Mud thrown up by the belts reaches a shaft encoder at the front of our robot. Design what keeps it off.

The encoder sits on the flat back of a fixed flange, 90 mm in diameter. z = 0 is that face and z points away from it; x and y start at the shaft's axis. The flange has M3 threads at x 0, y ±30. A 25 mm shaft comes out of the middle and turns slowly, back and forth. On it sits a magnetic ring, 41 mm in diameter, at z 1 to 9. The reader beside it covers x -45.5 to -21 and y ±17.5, is 8 high, and its screw heads reach z 9.7. Its 4 mm cable leaves toward -x at z 4.

You have 60 mm of room around the axis and along it. There is a side plate 8 mm behind the flange's face. Two robots a year.

Ring and reader together make a lopsided outline, so I let the cover follow it: round at the shaft, square at the reader. That is easy to sinter in PA12 and awkward to machine, and at two a year nothing else pays.

The walls are 2 mm and the roof 1.5. Inside it is 11.5 high, nearly 2 mm above the reader's screws. Two ears with 3.4 mm holes reach the M3 threads.

The shaft turns, so its opening can't be tight. I make it long: a collar up to z 22 gives a gap 0.3 mm wide and 10.5 long. Packed with grease, it stops mud, and at this slow speed the grease stays. The cable leaves through a close slot, 4.2 mm wide and open down to z = 0. A closed hole would keep the cover from going on: the reader has to be screwed down first, and its 4 mm cable can't bend up to a hole in the 1 mm between reader and wall. The slot slides down over the cable instead. Sealant fills it below the cable once the cover is on.

The weak spot is the far end. Reader and cover both reach past the 90 mm flange, so a slit about 1 mm wide stays open there round the reader. It faces the side plate, away from direct splashes.

The model, in build123d:

```python
"""Encoder cover."""

import math
from build123d import *

CLEAR = {2.5: 2.9, 3: 3.4, 4: 4.5, 5: 5.5, 6: 6.6, 8: 9}  # ISO 273 clearance holes


def cos(angle):
    return math.cos(math.radians(angle))


def sin(angle):
    return math.sin(math.radians(angle))


def polar(r, angle, centre=(0, 0)):
    return centre[0] + r * cos(angle), centre[1] + r * sin(angle)


def grid(xs, ys):
    return [(x, y) for x in xs for y in ys]


def both(size, middle=0):
    return middle - size, middle + size


SHAFT_D = 25
READER_NOSE, READER_GAP = 16.5, 0.5  # from an encoder reader's screws to its face, and on to the ring
SMALL_READER, LARGE_READER = (ring / 2 + READER_GAP + READER_NOSE for ring in (41, 64))
ENCODER_COVER_SCREWS = grid([0], both(30))


def rounds(d, spots, z0, z1, mode=Mode.ADD):
    with Locations(*[(x, y, (z0 + z1) / 2) for x, y in spots]):
        Cylinder(d / 2, abs(z1 - z0), mode=mode)


def holes(d, spots, z0, z1):
    rounds(d, spots, z0, z1, Mode.SUBTRACT)


def slab(x, y, z, radius, mode=Mode.ADD):
    """A block with its upright edges rounded."""
    with BuildSketch(Plane.XY.offset(z[0])) as plan:
        with Locations((sum(x) / 2, sum(y) / 2)):
            RectangleRounded(x[1] - x[0], y[1] - y[0], radius)
    extrude(plan.sketch, amount=z[1] - z[0], dir=(0, 0, 1), mode=mode)


def band(*discs):
    """The outline that a band takes round discs (x, y, r), listed anticlockwise."""
    pairs = list(zip(discs, discs[1:] + discs[:1]))
    leave = [math.degrees(math.atan2(b[1] - a[1], b[0] - a[0]) - math.acos((a[2] - b[2]) / math.dist(a[:2], b[:2]))) for a, b in pairs]
    with BuildSketch() as shape:
        with BuildLine():
            for k, (a, b) in enumerate(pairs):
                if (turn := (leave[k] - leave[k - 1] + 1e-6) % 360) > 1e-3:
                    ThreePointArc(polar(a[2], leave[k - 1], a), polar(a[2], leave[k] - turn / 2, a), polar(a[2], leave[k], a))
                Line(polar(a[2], leave[k], a), polar(b[2], leave[k], b))
        make_face()
    return shape.sketch


AXIS = [(0, 0)]

plan = lambda wall: band((0, 0, 23 + wall), (-SMALL_READER - 7, 16.5, 2 + wall), (-SMALL_READER - 7, -16.5, 2 + wall))
with BuildPart() as cover:
    extrude(plan(2), amount=13)
    slab(both(5), both(35), (0, 3), 4)
    extrude(plan(0), amount=11.5, mode=Mode.SUBTRACT)
    rounds(30, AXIS, 11.5, 22)  # a long, close gap round the shaft, packed with grease
    holes(SHAFT_D + 0.6, AXIS, 0, 22)
    holes(CLEAR[3], ENCODER_COVER_SCREWS, 0, 3)
    with BuildSketch(Plane.YZ.offset(-SMALL_READER)):  # open below, so that the cover slides on over the reader's cable
        SlotCenterToCenter(8, 4.2, rotation=90)
    extrude(amount=-12, mode=Mode.SUBTRACT)

result = cover.part
```
